Strip on its way to a winding spindle is braked between two felts. This is the fixed lower half of that brake.

Datum: the table's top, under the pad's middle. The strip runs along y.
- Strip: its underside is at 60 mm. A felt of 60 x 40 x 5 mm lies under it.
- Pressure bridge: its underside is at 73 mm. It sinks by up to 4.5 mm as the felts wear.
- Two 10 mm studs, 44 mm to each side, guide the bridge and hold its springs. Each pulls up with up to 165 N.
- Two release levers, one outside each end, from 60.5 mm outward. Each turns on a 6 mm pin at y 2, height 18 mm, and is stopped by another at y -10.7, height 45.2 mm. A pivot carries 165 N while the brake is open.
- Table: a steel plate 19.05 mm thick. Two M8 x 30 screws come up through it at y 0, 25 mm to each side.
- Drag on the strip: up to 100 N.
- 30 a year.

The base has to hold felt, studs and lever pins in line, so I make it from one block of S235. It is milled and then painted. It measures 120 x 47 mm, and its ends stay 0.5 mm clear of the levers.

The floor for the felt is at 55 mm, which puts the felt's top at the strip's 60 mm. The floor is 100 mm wide, between two ears 10 mm thick. The ears end at 67 mm: with worn felts the bridge comes down to 68.5 mm and must still press on the strip, not on them.

The studs screw into M10 threads that start in the floor and run 21 mm deep. Each lever pin sits in a reamed hole 25 mm deep, 0.03 mm under size, so it is held by its press fit alone. Between stud and stop pin 2.7 mm of steel remain.

Two M8 screws from under the table hold the block.

The part in CadQuery (millimetres):

```python
"""Drag base."""

from math import cos, radians, sin
import cadquery as cq

PITCH = {8: 1.25, 10: 1.5}


def polar(radius, angle, centre=(0, 0)):
    return (centre[0] + radius * cos(radians(angle)), centre[1] + radius * sin(radians(angle)))


PL19 = 19.05
PASS = 60  # strip above the feed table
DOWEL_GRIP = 0.03  # a hole that holds a dowel is reamed so much under size
DRAG_BASE = (120, 47)
FELT = (60, 40, 5)
DRAG_BRIDGE_Z = (73, 93)
DRAG_STUD_XS = (-44, 44)
DRAG_STUD_Z = (37, 145)
RELEASE_PIVOT = (2, 18)
RELEASE_PIN_D = 6
RELEASE_PIN_R = 30
RELEASE_PIN_TURN = 115
FELT_WEAR = 4.5
RELEASE_PIN = polar(RELEASE_PIN_R, RELEASE_PIN_TURN, RELEASE_PIVOT)
RELEASE_PIN_X = DRAG_BASE[0] / 2 - 22
DRAG_SCREW_D = 8
DRAG_SCREW_LENGTH = 30
DRAG_SCREW_XS = (-25, 25)


def bores(d, levels, xs):
    """Upright holes on the centre line, between two levels."""
    return (
        cq.Workplane("XY", origin=(0, 0, levels[0]))
        .pushPoints([(x, 0) for x in xs])
        .circle(d / 2)
        .extrude(levels[1] - levels[0])
    )


(w, l), top, ear = DRAG_BASE, PASS - FELT[2], 10
height = DRAG_BRIDGE_Z[0] - FELT_WEAR - 1.5

# Block with an ear at each end
body = (
    cq.Workplane("XZ")
    .moveTo(-w / 2, 0)
    .lineTo(w / 2, 0)
    .lineTo(w / 2, height)
    .lineTo(w / 2 - ear, height)
    .lineTo(w / 2 - ear, top)
    .lineTo(-w / 2 + ear, top)
    .lineTo(-w / 2 + ear, height)
    .lineTo(-w / 2, height)
    .close()
    .extrude(l / 2, both=True)
)

# Release pivot and pin, in both ends
pin_start = RELEASE_PIN_X - 3
pins = (
    cq.Workplane("YZ", origin=(pin_start, 0, 0))
    .pushPoints([RELEASE_PIVOT, RELEASE_PIN])
    .circle((RELEASE_PIN_D - DOWEL_GRIP) / 2)
    .extrude(w / 2 - pin_start)
)
body = body.cut(pins).cut(pins.mirror("YZ"))

# Tapped holes for the studs
body = body.cut(bores(10, (DRAG_STUD_Z[0] - 3, top), DRAG_STUD_XS))
body = body.cut(bores(10 - PITCH[10], (DRAG_STUD_Z[0] - 6, top), DRAG_STUD_XS))

# Blind tapped holes for the screws from below, with the tap drill's run-out
pitch = PITCH[DRAG_SCREW_D]
end = DRAG_SCREW_LENGTH + 2 * pitch - PL19
body = body.cut(bores(DRAG_SCREW_D, (0, end), DRAG_SCREW_XS))
body = body.cut(bores(round(DRAG_SCREW_D - pitch + 0.01, 1), (0, end + 2 * pitch), DRAG_SCREW_XS))

result = body
```
